In a small servo's gearbox, one gear takes the motion from a fast pinion and hands it on to a slower wheel.

Levels are in mm from the servo's back.

- Pin: Ø1.2, hardened and ground; its post ends at 16.6.
- Driven by: 11 teeth of module 0.2, profile shift +0.3, level 18.8 to 20.5, centre 7.1 away. A larger wheel begins above it at 20.5.
- Drives: 42 teeth of module 0.3, shift −0.3, level 16.8 to 18.4, centre 7.8 away. Its hub, Ø2.6, goes on upward.
- Case wall: 6.3 from the pin's centre.
- Worst torque: the output clutch slips at 1 N m, 19.3 times slower than this gear, so 0.052 N m.
- Greased for life; quiet enough for a classroom.
- 120,000 a year.

The centres fix the teeth. At module 0.3, 2 × 7.8 / 0.3 − 42 leaves 10 for the pinion. At module 0.2, 2 × 7.1 / 0.2 − 11 leaves 60 for the wheel. Shifts of +0.3 and −0.3 balance those of the mates, and the positive one thickens the roots of the ten small teeth.

The pinion carries 0.052 / 0.0015 = 35 N. Over a face of 1.6 mm, with a form factor of about 0.3, its roots see some 240 MPa. That rules out plastic, so both gears are one piece of 42CrMo4, hardened to 42 HRC. Cutting 120,000 stepped gears would cost two operations each; metal injection moulding forms them in one.

The pinion runs from 16.7 to 18.9, past its mate on both sides. The wheel ends at 20.2, 0.3 mm below the next one. Its tip radius of 6.14 mm clears both the wall and the neighbour's hub. The bore has 0.04 mm of play on the pin.

The part in CadQuery (millimetres):

```python
"""Second gear."""

from math import acos, cos, degrees, pi, radians, sin, tan
import cadquery as cq

STAGES = [(0.4, 46, 10, 15.5), (0.3, 42, 10, -55), (0.2, 60, 11, 7.5), (0.2, 60, 11, 80)]  # from the output back: module, wheel, pinion, way to the pinion; 575 to 1
GEAR_Z = {"output": (13.3, 16.5), "third": (13.2, 16.8, 18.4), "second": (16.7, 18.9, 20.2), "first": (18.8, 20.5, 21.9), "pinion": (20.3, 21.9)}
GEAR_SHIFT = 0.3
BACKLASH = 0.15
GEAR_PINS = {"third": (1.2, 12), "second": (1.2, 8), "first": (0.8, 8)}  # diameter, length; hardened to 60 HRC and ground, in gears of 42 HRC


def polar(radius, angle):
    return radius * cos(radians(angle)), radius * sin(radians(angle))


def gear_outline(level, module, teeth, shift):
    """Involute teeth of 20 degrees, one tooth on +x."""
    pitch, pressure = module * teeth / 2, radians(20)
    base, tip, root = pitch * cos(pressure), pitch + module * (1 + shift), pitch - module * (1.25 - shift)
    involute = lambda angle: tan(angle) - angle
    half = lambda r: degrees((pi / 2 + 2 * shift * tan(pressure) - BACKLASH / 2) / teeth + involute(pressure) - involute(acos(min(base / r, 1))))
    middle = max((root + tip) / 2, pitch)
    sketch = cq.Workplane("XY", origin=(0, 0, level)).moveTo(*polar(root, -half(root)))
    for k in range(teeth):
        at, following = 360 * k / teeth, 360 * (k + 1) / teeth
        sketch = (
            sketch
            .threePointArc(polar(middle, at - half(middle)), polar(tip, at - half(tip)))
            .lineTo(*polar(tip, at + half(tip)))
            .threePointArc(polar(middle, at + half(middle)), polar(root, at + half(root)))
        )
        if k < teeth - 1:
            sketch = sketch.lineTo(*polar(root, following - half(root)))
    return sketch.close()


name = "second"
stage = 2

foot, step, top = GEAR_Z[name]
bore = GEAR_PINS[name][0] + 0.04
lead = 0.1

pinion = gear_outline(foot, STAGES[stage - 1][0], STAGES[stage - 1][2], GEAR_SHIFT).extrude(step - foot)
wheel = gear_outline(step, *STAGES[stage][:2], -GEAR_SHIFT).extrude(top - step)

result = (
    pinion.union(wheel)
    .faces("<Z")
    .workplane(origin=(0, 0, foot))
    .cskHole(bore, bore + 2 * lead, 90)
)
```
